Houses the controller of a radio-operated mine vehicle, on a shelf behind a side door.
Datum: centre of the box's underside; x lengthwise, y toward the cables, z up, in mm.
- Circuit board 270 × 130, its underside at z 10, on M4 screws at (±128, ±58), (0, -58), (0, 37) and (±60, 37).
- Four M8 shelf bolts at (±130, ±85), put in from above.
- Eight M16 cable entries on the +y side, with room to tighten their 22 mm nuts above the board.
- A separate lid with a 26 mm skirt fits over the top on four M4 screws, two at each end, at y ±60 and z 68.
- Floor space 380 × 230.
- Spray, silt, dust and constant shaking. No fastener may open a path for water.
- 50 a year.

Fifty boxes with this hole pattern suit laser-cutting and folding, so the box is one blank of 2 mm DC01 with four walls folded up. Its corners are then welded shut against spray. Walls that ended beside the bends, 4.5 mm short of each outside corner, would leave a gap of 3.5 mm between their inner edges, too wide to weld soundly in 2 mm sheet. So each wall runs 2 mm further at both ends, from the relief at the bend up; that narrows the gap to 0.7 mm. The short relief at its foot, up to 5 mm wide, is filled with weld over a copper backing.

It measures 320 × 200 × 80 mm, which puts the shelf bolts inside the walls, beside the board. The cable holes are 16.5 mm at a 30 mm pitch, which leaves 8 mm between the nuts' flats. They sit at z 42, so the nuts clear the board and its parts.

The board stands on eight blind standoffs pressed into 7.1 mm holes, and the lid's screws go into blind nuts pressed into the end walls. Neither lets water through. The shelf bolts get sealing washers in 9 mm holes. The box is painted after the nuts and standoffs are in.

The model, in CadQuery:

```python
"""Control box."""

import math
import cadquery as cq

SIDES = (-1, 1)
CLEAR = {4: 4.5, 5: 5.5, 6: 6.6, 8: 9, 10: 11, 12: 13.5, 16: 17.5}  # clearance holes, ISO 273 medium
SEAM = 0.5  # a wall stops so short of the next one's inner face, for the weld
RELIEF = 1.5
SHELF_BOLTS_X, SHELF_BOLTS_Y = (-440, -180), 170  # the bolts' x from the vehicle's datum, and their spacing in y
BOX_SIZE, BOX_WALL, GLAND_Z, GLAND_PITCH = (320, 200, 80), 2, 42, 30  # control box
BOARD_SIZE = (270, 130, 1.6)
BOARD_HOLE_SPAN = (256, 116)


def corners(w, h):
    return [(a * w / 2, b * h / 2) for a in SIDES for b in SIDES]


def flange(length, y, height, t, r):
    """A bend and its upright wall, with the wall's outer face at y and length measured over the sharp outside corners."""
    back = r + t
    root, half = y - back, length / 2 - back
    c = math.sqrt(0.5)
    bend = (
        cq.Workplane("YZ")
        .moveTo(root, 0)
        .threePointArc((root + back * c, back - back * c), (y, back))
        .lineTo(y - t, back)
        .threePointArc((root + r * c, back - r * c), (root, t))
        .close()
        .extrude(half - RELIEF, both=True)
    )
    foot, end = half - RELIEF, half + r - SEAM
    wall = (
        cq.Workplane("XZ", origin=(0, y, 0))
        .polyline([
            (-foot, back), (foot, back), (end, back + RELIEF), (end, height),
            (-end, height), (-end, back + RELIEF),
        ])
        .close()
        .extrude(t)
    )
    return bend.union(wall)


SHELF_BOLTS = [(x - sum(SHELF_BOLTS_X) / 2, k * SHELF_BOLTS_Y / 2) for x in SHELF_BOLTS_X for k in SIDES]
BOARD_HOLES = corners(*BOARD_HOLE_SPAN) + [(0, -BOARD_HOLE_SPAN[1] / 2)] + [(2 * k * GLAND_PITCH, BOARD_SIZE[1] / 2 - 28) for k in (-1, 0, 1)]  # three back the terminals
CLINCH_HOLE = 5.4

l, w, h = BOX_SIZE
inset = 4 * BOX_WALL  # both bends, each with an inner radius of one wall
box = cq.Workplane("XY").box(l - inset, w - inset, BOX_WALL, centered=(True, True, False))
long_side = flange(l, w / 2, h, BOX_WALL, BOX_WALL)
short_side = flange(w, l / 2, h, BOX_WALL, BOX_WALL)
for side, angle in ((long_side, 0), (short_side, 90), (long_side, 180), (short_side, 270)):
    box = box.union(side.rotate((0, 0, 0), (0, 0, 1), angle))

shelf_holes = cq.Workplane("XY").pushPoints(SHELF_BOLTS).circle(CLEAR[8] / 2).extrude(15, both=True)
board_holes = cq.Workplane("XY").pushPoints(BOARD_HOLES).circle(7.1 / 2).extrude(15, both=True)
glands = (
    cq.Workplane("XZ", origin=(0, w / 2, GLAND_Z))
    .rarray(GLAND_PITCH, 1, 8, 1)
    .circle(16.5 / 2)
    .extrude(15, both=True)
)
lid_screws = (
    cq.Workplane("YZ", origin=(0, 0, h - 12))
    .rarray(120, 1, 2, 1)
    .circle(CLINCH_HOLE / 2)
    .extrude(l, both=True)
)

result = box.cut(shelf_holes).cut(board_holes).cut(glands).cut(lid_screws)
```
